- Carries the glass code disc of a 17-bit encoder on its spindle. Any wobble or offset becomes a position error.
- mm, z rearward along the spindle.
- Spindle: 7.975 across, runs right through; parts on it are bonded.
- Bearing: its inner ring, 10.6 across, ends at z = 168. The fixed housing round it has a 13.6 opening and ends at z = 169.
- Disc: 42 outside, 12 bore, 1 thick, front face at z = 171. It is shifted slightly on its seat to centre the tracks, then bonded.
- Light passes through the disc at radius 17 and must not be blocked.
- Ring magnet: 12 across, follows at z = 172.
- Up to 2,500 rpm at about 93 °C.
- 6,000 a year.

What counts is that the disc's seat runs square to the spindle. Seat, pilot and bore are turned in one chucking, from 6061-T6 bar stock. The bore alone can't keep the seat square: its play of 0.025 over 3.7 of length lets the hub lean by 0.11 at the light track. The neck's end does that, as it rests on the bearing's inner ring. So the neck is turned second, with the hub held by its rim in soft jaws and the seat flat on their step, and its end is faced parallel to the seat within 0.01.

The bore is 8.0, which leaves 0.025 on the diameter for adhesive.

The seat is 24 across and 1.2 thick. That supports the glass well outside its bore and stays 5 inside the light track. The pilot for the disc is 11.96, so the disc can move 0.02 each way while its tracks are centred. The pilot is as long as the disc is thick and ends level with it, under the magnet.

Toward the bearing, a neck of 10.4 rests on the inner ring alone and clears the housing's opening by 1.6 all round. The seat begins at z = 169.8, 0.8 behind the housing.

CAD program (OpenSCAD, mm):

```openscad
// Disc hub.

$fn = 96;

SMALL_BEARING = [8, 16, 5];
SMALL_BEARING_Z = 156;
SPACER = [13, 1.1];  // bore, length
SMALL_WAVE = [15.6, 12.8, 0.2, 0.9];  // spring washer between the spindle's two bearings: outside, inside, sheet, working height
SMALL_BEARING_END = SMALL_BEARING_Z + 2 * SMALL_BEARING[2] + SPACER[1] + SMALL_WAVE[3];
DISC = [12, 42, 1];
DISC_Z = 171;  // the disc's front face; the chip that reads it stands 0.5 behind its rear face
DISC_SEAT = 24;

BORE_R = SMALL_BEARING[0] / 2;
PILOT_R = DISC[0] / 2 - 0.02;
CHAMFER = 0.3;

// Half section (radius, z), revolved about z.
DISC_HUB = [
    [BORE_R, DISC_Z + DISC[2]],
    [PILOT_R - CHAMFER, DISC_Z + DISC[2]],
    [PILOT_R, DISC_Z + DISC[2] - CHAMFER],
    [PILOT_R, DISC_Z],
    [DISC_SEAT / 2, DISC_Z],
    [DISC_SEAT / 2, DISC_Z - 1.2],
    [5.2, DISC_Z - 1.2],
    [5.2, SMALL_BEARING_END],
    [BORE_R + CHAMFER, SMALL_BEARING_END],
    [BORE_R, SMALL_BEARING_END + CHAMFER]
];

module hub() {
    rotate_extrude()
        polygon(DISC_HUB);
}

hub();
```
